Behind a small greased gear sits a piece that carries the input shaft's seal and bearing. A separate motor plate bolts to it and must come off with the gear still closed. Distances run back from the gear's rear face.

- Gear: Ø59; spigot Ø38.98 x 4 with a 39 x 1 O-ring; four M3 threads on Ø49 from 30°, 5.5 mm used; a Ø2 dowel, 2.25 proud, at 75°.
- Lip seal 15 x 21 x 4, front at 5.
- A Ø22 disc on the shaft turns in front of the seal, back to 4.1.
- Ball bearing 12 x 24 x 6, front at 10, fitted from behind and held both ways.
- Motor plate: Ø60, face at 13; bore Ø32 H7, 5.5 deep; four M3 screws on Ø49 from 60°, standing 7 proud.
- A collar turns from 19.5 back.
- Motor torque 0.43 N m; up to 80 °C.
- 1,200 a year; low mass.

For the plate to come off alone, this piece needs its own screws to the gear. Four M3 x 12 hold it, with heads sunk 6.5 mm under the plate. Four blind M3 threads, 30° further round, take the plate's screws. They stop short of the front face.

The bearing reaches back to 16 mm, past the joint at 13. A spigot continues the body to 18.2 mm. It houses the end of the bearing and its snap ring, and its Ø31.98 outside centres the plate. The wall outside the ring's groove is 3.6 mm, and the collar still has 1.3 mm of room.

The loads are small, so I turn it from 6061-T6, Ø59.5, and anodise it. Register, seal bore and bearing bore lie on one axis. A web between seal and bearing, bored Ø19, gives the bearing its shoulder. The O-ring has a rebate 0.8 mm deep.

The model, in FreeCAD:

```python
"""Bearing carrier 14. The front half of the small motor adapter; the motor plate is the rear half.

z = 0 is its face on the gear, which the code calls the circular spline. +Z points toward the gear, so distances back are negative."""

import math
import FreeCAD as App
import Part
from FreeCAD import Vector

SIZES = dict(  # name=(size 20, size 14)
    # Housing
    square_t=(10, 8),
    neck_l=(4, 3.5),
    register_d=(58, 39),                 # one bore centres nose and circular spline
    register_l=(5, 4),
    cord=(1.5, 1),                       # O-rings round the spigots
    screw_circle=(72, 49),
    # Strain wave gear
    band_l=(11, 9.5),
    dowel_d=(3, 2),
    ring_dowel_l=(16, 14),               # ISO 2338
    # Wave generator
    cam_collar=((37.6, 2.5), (26.6, 2)),  # diameter and thickness
    disc=((32, 3.5), (22, 2.5)),         # diameter and thickness
    # Input hub and what carries it
    hub_seal=((24, 35, 5), (15, 21, 4)),
    bearing=((20, 37, 9), (12, 24, 6)),  # 6904-2RS and 6901-2RS
    # Motor adapter; size 14 has it in two pieces
    adapter_screw=((4, 40), (3, 12)),
    adapter_screw_in=(7, 5.5),
    gear_room_d=(46, 32),
)
CARRIER_D = 59.5
SEAM_Z = -34
CARRIER_SPIGOT = (32, 5.2)               # diameter and length
PLATE_SCREW, PLATE_SCREW_IN = (3, 25), 7
EDGE, LEAD = 0.5, 0.3                    # chamfers of outer edges, and of hidden ends and mouths
FIT = 0.02
GLAND_EDGE = 0.1                         # of a bore under an O-ring; the lead-in is on the spigot
CLEAR = 0.3                              # beyond the end of a spigot
PIN_PLAY = 0.2
PIN_ROOM = 0.1                           # beyond the end of a clocking pin
END_PLAY = 0.1                           # of the cross disc
CAM_SUNK, DISC_GAP = 0.5, 0.9            # the flexible bearing inside the cup's mouth; the input seal behind the cross disc
WEB = 1                                  # between input seal and bearing
ADAPTER_SCREWS = 4
ADAPTER_SCREW_ANGLE = 30
PLATE_SCREW_ANGLE = 60
RING_DOWEL_ANGLE = 75
DRILL_POINT = 140
THREADS = {2.5: (0.45, 2.05, 2.9, 5), 3: (0.5, 2.5, 3.4, 6), 4: (0.7, 3.3, 4.5, 8),
           5: (0.8, 4.2, 5.5, 9), 6: (1, 5, 6.6, 11)}
PITCH, TAP_DRILL, CLEARANCE, COUNTERBORE = ({m: row[k] for m, row in THREADS.items()} for k in range(4))
BORE_CLIPS = {24: (24.8, 1.2), 37: (38, 1.5)}
CLIP_PLAY = 0.1


class Gearhead:
    """One column of SIZES, and the stations that follow from it."""

    def __init__(self, column):
        size = {name: pair[column] for name, pair in SIZES.items()}
        self.square_t = size["square_t"]
        self.neck_l = size["neck_l"]
        self.register_d = size["register_d"]
        self.register_l = size["register_l"]
        self.cord = size["cord"]
        self.screw_circle = size["screw_circle"]
        self.band_l = size["band_l"]
        self.dowel_d = size["dowel_d"]
        self.ring_dowel_l = size["ring_dowel_l"]
        self.cam_collar = size["cam_collar"]
        self.disc = size["disc"]
        self.hub_seal = size["hub_seal"]
        self.bearing = size["bearing"]
        self.adapter_screw = size["adapter_screw"]
        self.adapter_screw_in = size["adapter_screw_in"]
        self.gear_room_d = size["gear_room_d"]
        self.band_z = -self.square_t - self.neck_l
        self.adapter_z = self.band_z - self.band_l
        self.cam_z = self.adapter_z + CAM_SUNK                 # the cam's shoulder
        self.disc_z = self.cam_z - self.cam_collar[1] - END_PLAY - self.disc[1]
        self.hub_seal_z = round(self.disc_z - DISC_GAP, 1)
        self.bearing_z = self.hub_seal_z - self.hub_seal[2] - WEB  # the bearing's front face
        self.clip_z = self.bearing_z - self.bearing[2]
        self.rebate = (self.register_d + 3 * self.cord, 0.8 * self.cord)  # an O-ring's room: diameter and depth


SMALL = Gearhead(1)


def chamfered(corners):
    """(radius, z) points of a closed half section from its corners (diameter, z) or (diameter, z, chamfer)."""
    plain, points = [(c[0] / 2, c[1]) for c in corners], []
    for k, (corner, here) in enumerate(zip(corners, plain)):
        if len(corner) == 2:
            points.append(here)
            continue
        for other in (plain[k - 1], plain[(k + 1) % len(plain)]):
            share = corner[2] / math.dist(here, other)
            points.append((here[0] + (other[0] - here[0]) * share, here[1] + (other[1] - here[1]) * share))
    return points


def half_section(corners):
    points = [Vector(r, 0, z) for r, z in chamfered(corners)]
    return Part.Face(Part.makePolygon(points + points[:1]))


def turned(corners):
    return half_section(corners).revolve(Vector(0, 0, 0), Vector(0, 0, 1), 360)


def circle_angles(count, start):
    return [start + 360 * k / count for k in range(count)]


def on_circle(shape, diameter, count, start, z=0, rear=False):
    """Copies of a shape round the Z axis, turned over if they enter from the rear."""
    seat = App.Placement(Vector(diameter / 2, 0, z), App.Rotation(Vector(1, 0, 0), 180 if rear else 0))
    return [shape.transformed((App.Placement(Vector(0, 0, 0), App.Rotation(Vector(0, 0, 1), a)) * seat).toMatrix())
            for a in circle_angles(count, start)]


def point_length(d):
    return d / 2 / math.tan(math.radians(DRILL_POINT / 2))


def drilled(d, depth):
    """The room of a blind hole below z = 0."""
    return turned([(0, -depth - point_length(d)), (d, -depth), (d, 0), (0, 0)])


def tap_depths(m, screw_in):
    """How deep the tap and the drill go for a screw that enters so far."""
    tap = round(screw_in + 1.5 * PITCH[m] + 0.1, 1)
    return tap, round(tap + 2 * PITCH[m], 1)


def tapped(m, screw_in):
    """The room of a blind tapped hole below z = 0."""
    (tap, drill), core = tap_depths(m, screw_in), TAP_DRILL[m]
    return turned([(0, -drill - point_length(core)), (core, -drill), (core, -tap), (m, -tap), (m, 0), (0, 0)])


def counterbored(m, sunk, depth):
    """The room of a screw and its head below z = 0."""
    bore, head = CLEARANCE[m], COUNTERBORE[m]
    return turned([(0, -depth), (bore, -depth), (bore, -sunk), (head, -sunk), (head, 0), (0, 0)])


def head_sunk(thickness, screw, screw_in):
    """Depth of the counterbore that lets a screw enter the next piece so far."""
    return thickness + screw_in - screw[1]


def dowel_socket(g):
    """Depth of the holes on both sides of the circular spline that its dowel reaches into."""
    return (g.ring_dowel_l - g.band_l) / 2 + PIN_ROOM


def bearing_bore(g):
    """From the input bearing's circlip to the face on the circular spline, which is z = 0."""
    (_, seal_d, seal_w), (_, outer, _), (rebate_d, rebate_l) = g.hub_seal, g.bearing, g.rebate
    groove_d, clip_t = BORE_CLIPS[outer]
    seal, bearing, clip = (z - g.adapter_z for z in (g.hub_seal_z, g.bearing_z, g.clip_z))
    register, groove = -g.register_l - CLEAR, clip - clip_t - CLIP_PLAY
    return [(rebate_d, 0), (rebate_d, -rebate_l), (g.register_d, -rebate_l, GLAND_EDGE), (g.register_d, register), (g.gear_room_d, register),
            (g.gear_room_d, seal), (seal_d, seal, EDGE), (seal_d, seal - seal_w), (seal_d - 2, seal - seal_w), (seal_d - 2, bearing),
            (outer, bearing), (outer, clip), (groove_d, clip), (groove_d, groove), (outer, groove)]


def bearing_carrier_section(g):
    seam, (spigot_d, spigot_l) = SEAM_Z - g.adapter_z, CARRIER_SPIGOT
    return [(spigot_d - FIT, seam - spigot_l, LEAD), (spigot_d - FIT, seam), (CARRIER_D, seam, LEAD), (CARRIER_D, 0, EDGE),
            *bearing_bore(g), (g.bearing[1], seam - spigot_l, LEAD)]


g = SMALL

length, m = g.adapter_z - SEAM_Z, g.adapter_screw[0]
carrier = turned(bearing_carrier_section(g))
screw_room = counterbored(m, head_sunk(length, g.adapter_screw, g.adapter_screw_in), length + 1)
holes = on_circle(screw_room, g.screw_circle, ADAPTER_SCREWS, ADAPTER_SCREW_ANGLE, -length, rear=True)
holes += on_circle(tapped(PLATE_SCREW[0], PLATE_SCREW_IN), g.screw_circle, ADAPTER_SCREWS, PLATE_SCREW_ANGLE, -length, rear=True)
holes += on_circle(drilled(g.dowel_d + PIN_PLAY, dowel_socket(g)), g.screw_circle, 1, RING_DOWEL_ANGLE)
for hole in holes:
    carrier = carrier.cut(hole)

result = carrier
Part.show(result)
```
